On our spraying drone, the cables of each front arm leave the centre frame through a plain 25 mm round hole in a 9 mm aluminium wall. Two silicone power wires, 7.4 mm outside, and one 4 mm signal cable run through together. Design the piece that keeps them off the hole's edge and holds them still while the arm is folded and the airframe shakes. The wires arrive with lugs up to 12 mm wide already crimped, and these have to go through one at a time. It needn't be watertight, since the frame behind is open. It will see fertiliser, pesticide, sun and a daily hose-down. We need 40,000 a year, two per aircraft.

The piece only has to fill a round hole and squeeze a bundle, so a flat rubber ring does it. EPDM stands sun, water and most farm chemicals. A steel-rule die cuts the ring from 6 mm sheet, with no mould to pay for.

The outside is 26 mm, 1 mm over the hole, so the ring seats with a light squeeze, and adhesive keeps it there. The bore is 15 mm, which lets a 12 mm lug pass while the ring is free or in place. Two power wires side by side measure 14.8 mm. Pressed into the hole, the ring closes inward: if it doesn't bulge sideways, the bore shrinks to about 13 mm and grips the wires. At 6 mm thick it sits wholly inside the 9 mm wall, so neither face sticks out to be caught.

CAD program (build123d, mm):

```python
"""Cable seal. Grips a front arm's cables where they leave the frame; their lugs pass it one by one."""

from build123d import *

CABLE_WAY = 25
CABLE_SEAL = (CABLE_WAY + 1, 15, 6)  # outside, bore, thickness
CUT = Mode.SUBTRACT


def disc(diameter, at=((0, 0),)):
    with BuildSketch() as flat:
        with Locations(*at):
            Circle(diameter / 2)
    return flat.sketch


def pad(sketch, start, end, draft=0, on=Plane.XY, mode=Mode.ADD):
    """Extrudes a sketch between two heights over a plane; draft narrows it on the way."""
    with BuildPart() as prism:
        extrude(sketch, amount=abs(end - start), taper=draft)
    solid = prism.part if end > start else prism.part.mirror(Plane.XY)
    add(on.location * Pos(0, 0, start) * solid, mode=mode)


def pocket(sketch, start, end, draft=0, on=Plane.XY):
    pad(sketch, start, end, draft, on, CUT)


def ring(outside, bore, height):
    with BuildPart() as part:
        pad(disc(outside), 0, height)
        pocket(disc(bore), 0, height)
    return part.part


result = ring(*CABLE_SEAL)
```
